A robot's camera head turns on one servo and nods on a second. This part stands on the first and carries the second. 100 a year, indoors, and visible.

Datum: the top face of the turning servo's horn, on its upright axis.

- Horn: 20.5 mm across, four M2 threads on a 16 mm circle.
- A fixed plate surrounds the horn up to 4 mm, with a 27 mm hole. The heads of its screws reach 8 mm up, the nearest M4 ones from 35 mm off the axis outward.
- From 17 to 38 mm up, the part turns in a 73 mm round opening.
- Nodding axis: level, 70 mm up. Its servo is 46.5 high, 28.5 deep and 34 wide, centred on the upright axis, and reaches 35.25 mm below the nodding axis. Two M2.5 threads are in the face away from its horn, 12 mm below the axis and 11 either side.
- Two thin cables make a loose turn round the upright axis, 11 to 21 mm up, then rise, one to the head and one to the nodding servo. The neck turns ±90°.
- Peak torque: 4 N m on either axis.

A round skirt, a servo pocket and a cable space in one small piece would be awkward to mill, and 100 a year don't pay for a mould. I print it in PA12.

A 25 mm boss goes down through the plate's hole to the horn. Its floor is 3 mm thick, and the four M2 screws are reached from above through a 20.6 mm bore. At 4 N m each screw bears 4 / 0.008 / 4 = 125 N, or about 21 MPa on the plastic.

Round the boss hangs a 72 mm skirt with a 2.5 mm wall. It closes the opening with 0.5 mm to spare and leaves a ring 21 mm wide, where the cables wind and unwind. A 12 mm wide slot leads them up beside the servo.

The pocket holds the lowest 19 mm of the servo on its sides. One 4 mm cheek behind it takes the two M2.5 screws. The horn side stays open above the pocket.

The part in CadQuery (millimetres):

```python
"""Neck. Stands on the horn of the yaw servo and cradles the pitch servo.
Drawn where it stands in the robot, z up: the brief's datum lies at (0, -82, 1132)."""

import cadquery as cq

SHELL = 2.5  # wall of the skirt and its roof
CLEARANCE = {2: 2.4, 2.5: 2.9, 3: 3.4, 4: 4.5, 5: 5.5, 6: 6.6, 8: 9}
SPINE_TOP = 1130
NECK_Y = -82
NECK = 72
NECK_DEPTH = 52
NECK_Z = 1140
NECK_WAIST = 1160
NECK_TOP = 1186
PITCH_Z = 1202
SERVO, SERVO_AXIS, HORN, HORN_CIRCLE, SERVO_HOLES = (46.5, 28.5, 34), 11.25, (20.5, 2), 16, (11, (-12, -32))


def level(z):
    """A horizontal workplane centred on the neck."""
    return cq.Workplane("XY", origin=(0, NECK_Y, z))


horn, cradle = SPINE_TOP + HORN[1], PITCH_Z + SERVO_AXIS - SERVO[0]
wide, deep = SERVO[2] / 2, SERVO[1] / 2 + 0.2
roof = NECK_WAIST - SHELL

skirt = (
    level(NECK_Z + 1).circle(NECK / 2).extrude(NECK_WAIST - NECK_Z - 1)
    .cut(level(NECK_Z).circle(NECK / 2 - SHELL).extrude(roof - NECK_Z))
)
body = level(NECK_WAIST).ellipse(NECK / 2 - 0.5, NECK_DEPTH / 2).extrude(NECK_TOP - NECK_WAIST)
post = level(horn).circle(25 / 2).extrude(roof - horn)
plate = level(NECK_TOP).center(-wide - 2, 0).rect(4, 2 * deep).extrude(PITCH_Z - 7 - NECK_TOP)

pocket = level(cradle - 0.3).center(0.2, 0).rect(2 * wide + 0.4, 2 * deep).extrude(NECK_TOP - cradle + 0.3)
bore = level(horn + 3).circle(20.6 / 2).extrude(cradle - horn - 3)
# way for the cables
cable_way = (
    level(roof).center((wide - 1 + 31) / 2, 0).rect(31 - (wide - 1), 12).extrude(NECK_TOP - roof)
    .edges("|Z").fillet(3)
)
horn_holes = level(horn).polarArray(HORN_CIRCLE / 2, 45, 360, 4).circle(CLEARANCE[2] / 2).extrude(3)
servo_holes = (
    cq.Workplane("YZ", origin=(-wide - 4, NECK_Y, PITCH_Z))
    .pushPoints([(side * SERVO_HOLES[0], SERVO_HOLES[1][0]) for side in (1, -1)])
    .circle(CLEARANCE[2.5] / 2)
    .extrude(4)
)

result = (
    skirt.union(body).union(post).union(plate)
    .cut(pocket)
    .cut(bore)
    .cut(cable_way)
    .cut(horn_holes)
    .cut(servo_holes)
)
```
